- Rear shell of a drone's camera ball; holds its motors and fan. 60 a year.
- Datum: ball centre; x tilt axis, y aft, z up, in mm.
- Yoke: cheeks at x ±23.5, roof at z 36.5.
- Tilt motor: 24 across, face at x 21, shaft 5 with a flat, 4.5 long. Opposite, a hollow axle, 8 across, its inner end at x −17.
- Roll motor: back at y 30, three M2 on a 12 circle.
- Front shell: meets it at y −14, two 2.2 screws at z ±27.5.
- Fan 20 × 20 × 6 brings outside air to a 3 W camera.
- Tilt −90 to +30°, stopped 5° beyond by a fixed 5 peg, 14 off axis, 45° up and aft, reaching x −20.7.
- Roll ±45°, stopped 5° beyond by a lug 3 wide, out to radius 18, y 15 to 20.
- 0.15 kg at 3 g; showers.

Motor seats, stops and air ways all have to fit inside one small shell, so I print it in PA12 with a 1.6 mm wall. It is a sphere 70 across with flats at x ±22.7, which leaves 0.8 mm to each cheek.

The tilt shaft is glued in a keyed hole and the axle in a boss opposite. The back is flat inside at y 30 for the roll motor, whose screw heads are sunk from outside.

The peg runs in an arc track 6 wide in the flat. The track is 2.8 deep for 2 mm of peg, so the peg never touches its floor, and its ends stop the ball at −95 and +35°. Two fins, 2.5 thick, start at radius 14 and catch the roll lug at ±50°.

The fan slides from ahead onto a shelf at the bottom, over 2 mm inlet slots. Nine outlet slots lie 44° behind the bottom. As the ball tilts down, both turn into the lee.

CAD program (build123d, mm):

```python
"""Ball rear. Air comes in at the bottom and leaves behind it: as the ball tilts down, both turn into the lee."""

import math
from build123d import *

GLUE = 0.1  # bond line
LEAD_IN = 0.5  # chamfer on spigots, seats and shaft ends
TURRET_R = 35
BALL_HALF = 22.7
BALL_WALL = 1.6
BALL_SEAM = -14
YOKE_GAP = 0.8
SMALL_D, SMALL_H, SMALL_PCD, SMALL_SHAFT, SMALL_FLAT, TILT_BACK, ROLL_BACK = 24, 10, 12, 5, 2, 31, 30
AXLE_D = 8
BALL_FAN = (20, 6)
BALL_FAN_Y = 4
BALL_FAN_SEAT = -24
BALL_SLOT = 2
BALL_SLOT_PITCH = 3.4
BALL_OUTLET = (44, 12)
TILT_RANGE, ROLL_RANGE, OVERRUN = (-90, 30), 45, 5  # the controller's ranges; end stops this far beyond them save the leads from twisting off
PEG_D, PEG_R, PEG_ANGLE, PEG_REACH, PEG_PLAY = 5, 14, 45, 2, 0.5  # the tilt stop: a peg on the bearing cap reaches into a track in the ball's side
ROLL_LUG, ROLL_FIN = (3, 18), (2.5, 14, 16)  # the roll stop: width and outer radius of the cradle's lug; thickness, inner radius and front of the ball's two fins
CUT = Mode.SUBTRACT


def sin(degrees):
    return math.sin(math.radians(degrees))


def cos(degrees):
    return math.cos(math.radians(degrees))


def block(x0, x1, y0, y1, z0, z1):
    return Solid.make_box(abs(x1 - x0), abs(y1 - y0), abs(z1 - z0), Plane((min(x0, x1), min(y0, y1), min(z0, z1))))


def rod(d, start, end):
    way = Vector(end) - Vector(start)
    return Solid.make_cylinder(d / 2, way.length, Plane(start, z_dir=way))


def mouth(d, at, way):
    """The lead-in of a bore that starts at a face and runs along way."""
    way = Vector(way).normalized()
    return Solid.make_cone(d / 2 + 1.5 * LEAD_IN, d / 2 - LEAD_IN / 2, 2 * LEAD_IN, Plane(Vector(at) - way * LEAD_IN / 2, z_dir=way))


def post(d, z0, z1, x=0, y=0):
    return rod(d, (x, y, z0), (x, y, z1))


def pad(width, length, radius, z0, z1, x=0, y=0):
    """An upright block with round corners."""
    outline = Face(Wire.make_rect(width, length, Plane((x, y, z0))))
    return Solid.extrude(outline.fillet_2d(radius, outline.vertices()), (0, 0, z1 - z0))


def ring(d, count, start=0):
    return [(d / 2 * cos(start + k * 360 / count), d / 2 * sin(start + k * 360 / count)) for k in range(count)]


TAP_PILOT = 1.75
M2_CLEAR = 2.4


def grille(d, width, pitch, z0, z1, y):
    """Slots along y that fill a circle."""
    count = int((d / 2 - width) / pitch)
    return [pad(width, 2 * math.sqrt(d * d / 4 - (abs(k) * pitch + width / 3) ** 2), 0.45 * width, z0, z1, k * pitch, y) for k in range(-count, count + 1)]


def lengthwise(width, height, y0, y1, z=0, radius=1):
    return Rot(-90, 0, 0) * pad(width, height, radius, y0, y1, 0, -z)


TILT_MOTOR = Pos(TILT_BACK, 0, 0) * Rot(0, -90, 0)
ROLL_MOTOR = Pos(0, ROLL_BACK, 0) * Rot(90, 0, 0)
SMALL_HOLES = ring(SMALL_PCD, 3, 60)
SMALL_FLOOR = 1.6
KEY_L = 4.5
BALL_SCREW_Z = 27.5
PEG_HOLE = PEG_D + 2 * PEG_PLAY


def crosswise(d, x0, x1, y=0):
    return rod(d, (x0, y, 0), (x1, y, 0))


def keyed(d, flat, z0, z1):
    """A shaft with a flat, or its hole."""
    return post(d, z0, z1) - block(flat, d, -d, d, z0, z1)


def motor_screw_ways(place):
    return [place * post(d, -10, z, x, y) for x, y in SMALL_HOLES for d, z in ((M2_CLEAR, 1), (4.2, -SMALL_FLOOR))]


def ball(wall, y0, y1):
    return Solid.make_sphere(TURRET_R - wall) & block(wall - BALL_HALF, BALL_HALF - wall, y0, y1, -50, 50)


def ball_bosses(y0, y1):
    return [lengthwise(6, 12, y0, y1, side * (BALL_SCREW_Z + 3), 2.5) for side in (1, -1)]


def ball_screw_ways(d, y0, y1):
    return [rod(d, (0, y0, side * BALL_SCREW_Z), (0, y1, side * BALL_SCREW_Z)) for side in (1, -1)]


def fan_shelf():
    """A collar round the inlet, with a tray on it into which the fan slides from ahead."""
    half = BALL_FAN[0] / 2 + GLUE
    shelf = pad(2 * half + 2.4, 2 * half + 2.4, 1, -50, BALL_FAN_SEAT + 1.5, 0, BALL_FAN_Y)
    return shelf - block(-half, half, -50, BALL_FAN_Y + half, BALL_FAN_SEAT, 0) - post(BALL_FAN[0] - 1.5, -50, 0, 0, BALL_FAN_Y)


def peg_track(wall):
    """The arc in which the peg runs while the ball tilts, with a wall round it."""
    beyond = OVERRUN - math.degrees(PEG_PLAY / PEG_R)
    low, high = TILT_RANGE[0] - beyond, TILT_RANGE[1] + beyond
    with BuildPart() as track:
        with BuildSketch(Plane.YZ.offset(-BALL_HALF)):
            with BuildLine(mode=Mode.PRIVATE):
                arc = CenterArc((0, 0), PEG_R, PEG_ANGLE + low, high - low)
            SlotArc(arc, PEG_HOLE + 2 * wall)
        extrude(amount=PEG_REACH + YOKE_GAP + wall)
    return track.part


def roll_fins():
    half, (thick, inner, front) = ROLL_LUG[0] / 2, ROLL_FIN
    return [Rot(0, side * (ROLL_RANGE + OVERRUN), 0) * block(side * half, side * (half + thick), front, 50, inner, 50) for side in (1, -1)]


face = TILT_BACK - SMALL_H
with BuildPart() as shell:
    add(ball(0, BALL_SEAM, 50))
    add(ball(BALL_WALL, BALL_SEAM - 1, ROLL_BACK) - crosswise(SMALL_D + 3.4, face - KEY_L, 50) - crosswise(AXLE_D + 5, -17, -50) - ball_bosses(BALL_SEAM - 2, BALL_SEAM + 7.5) - fan_shelf()
        - peg_track(BALL_WALL) - roll_fins(), mode=CUT)
    add(peg_track(0), mode=CUT)
    add(grille(BALL_FAN[0] - 2, BALL_SLOT, BALL_SLOT_PITCH, -50, BALL_FAN_SEAT, BALL_FAN_Y), mode=CUT)  # inlet
    add([Rot(BALL_OUTLET[0], 0, 0) * pad(BALL_SLOT, BALL_OUTLET[1], 0.45 * BALL_SLOT, -50, 6.5 - TURRET_R, k * BALL_SLOT_PITCH) for k in range(-4, 5)], mode=CUT)  # outlet
    add([crosswise(SMALL_D + 0.8, face, 50), TILT_MOTOR * keyed(SMALL_SHAFT + GLUE, SMALL_FLAT + GLUE / 2, 0, 20), crosswise(AXLE_D + GLUE, 0, -50)], mode=CUT)
    add([mouth(SMALL_D + 0.8, (BALL_HALF, 0, 0), (-1, 0, 0)), mouth(SMALL_SHAFT + GLUE, (face, 0, 0), (-1, 0, 0)), mouth(AXLE_D + GLUE, (-BALL_HALF, 0, 0), (1, 0, 0))], mode=CUT)
    add(motor_screw_ways(ROLL_MOTOR) + ball_screw_ways(TAP_PILOT, BALL_SEAM, BALL_SEAM + 6), mode=CUT)

result = shell.part
```
